This is the fixed part of a small outrunner motor: it holds the stator and both bearings. 1,200 a year. Heights are from the arm's top face, on the motor axis.

M3 screws come up through the arm on a 16 mm circle, 45 degrees to the arm, and end at 3.2 mm. The bearings are 4 x 9 x 4 mm; the upper one's top is at 13.2 mm and the lower one's underside at 2.6 mm. The rotor goes in from above, and the lower bearing is fitted after it, from below.

The stator has an 11.06 mm bore, is 6.5 mm high and starts at 5.7 mm. Its windings hang down to 4.1 mm, outside a 14 mm circle, and three wires leave low towards the arm's root. The rotor's rim turns at 4.6 mm, with a 0.2 mm magnetic gap round the stator.

Thrust of 14.5 N lifts the rotor against the lower bearing. Peak torque is 0.185 N m at the stator.

A 0.2 mm gap leaves little for runout, so the stator seat and both bearing seats are turned in one chucking. The material is 7075, because the tube round the bearings has only a 1 mm wall.

The tube is 11 mm outside, with a 12.6 mm shoulder that sets the stator's height inside the hanging windings. Bonded over 6.5 mm, the joint sees 185 / (π × 11 × 6.5 × 5.5) = 0.15 MPa at peak torque. Both bearing bores are 8.99 mm, a light press. Between them a 7.8 mm land stops each bearing, and thrust pushes the lower one up against it.

Milling then cuts the flange into four lugs, 6 mm wide, tapped M3. They are 3.2 mm thick, so the screws fill the thread and the windings clear it by 0.9 mm. The open bays between the lugs save mass, and the wires leave through one.

CAD program (OpenSCAD, mm):

```openscad
// Motor base.

$fn = 96;

M3 = 3;
MOTOR_CIRCLE = 16;
BASE_D = 22;
BASE_T = 3.2;
BASE_ARM_W = 6;
BASE_HUB = 14;
TUBE_D = 11;
TUBE_TOP = 13.2;
TUBE_SHOULDER = 12.6;
TUBE_LAND = 7.8;
BEARING_D = 9;
BEARING_W = 4;
BEARING_LOW = 2.6;
STATOR_LOW = 5.7;
LEAD_IN = 0.3;
eps = 0.01;

// A round piece, from the half section through rows of [diameter, z].
module lathe(rows) {
    rotate_extrude()
        polygon([for (row = rows) [row[0] / 2, row[1]]]);
}

BEARING_HIGH = TUBE_TOP - BEARING_W;
BEARING_SEAT = BEARING_D - 0.01;
BASE_OUTSIDE = [
    [BASE_D, 0],
    [BASE_D, BASE_T],
    [TUBE_SHOULDER, BASE_T],
    [TUBE_SHOULDER, STATOR_LOW],
    [TUBE_D, STATOR_LOW],
    [TUBE_D, TUBE_TOP - LEAD_IN],
    [TUBE_D - 2 * LEAD_IN, TUBE_TOP]
];
BASE_INSIDE = [
    [BEARING_D + LEAD_IN, TUBE_TOP],
    [BEARING_SEAT, TUBE_TOP - LEAD_IN],
    [BEARING_SEAT, BEARING_HIGH],
    [TUBE_LAND, BEARING_HIGH],
    [TUBE_LAND, BEARING_LOW + BEARING_W],
    [BEARING_SEAT, BEARING_LOW + BEARING_W],
    [BEARING_SEAT, LEAD_IN],
    [BEARING_D + 2 * LEAD_IN, 0]
];

// The opening between two of the base's four lugs.
module base_bay() {
    near = BASE_HUB / 2;
    far = BASE_D / 2 + 3;
    spread = BASE_ARM_W / sqrt(2);
    corner = 1.6;
    offset(r = corner) offset(delta = -corner)
        polygon([
            [near, spread - near],
            [far, spread - far],
            [far, far - spread],
            [near, near - spread]
        ]);
}

difference() {
    lathe(concat(BASE_OUTSIDE, BASE_INSIDE));

    for (k = [0:3])
        rotate(90 * k)
            translate([0, 0, -eps])
                linear_extrude(BASE_T + 2 * eps)
                    base_bay();

    for (k = [0:3])
        rotate(45 + 90 * k)
            translate([MOTOR_CIRCLE / 2, 0, -eps])
                cylinder(d = M3, h = BASE_T + 2 * eps);
}
```
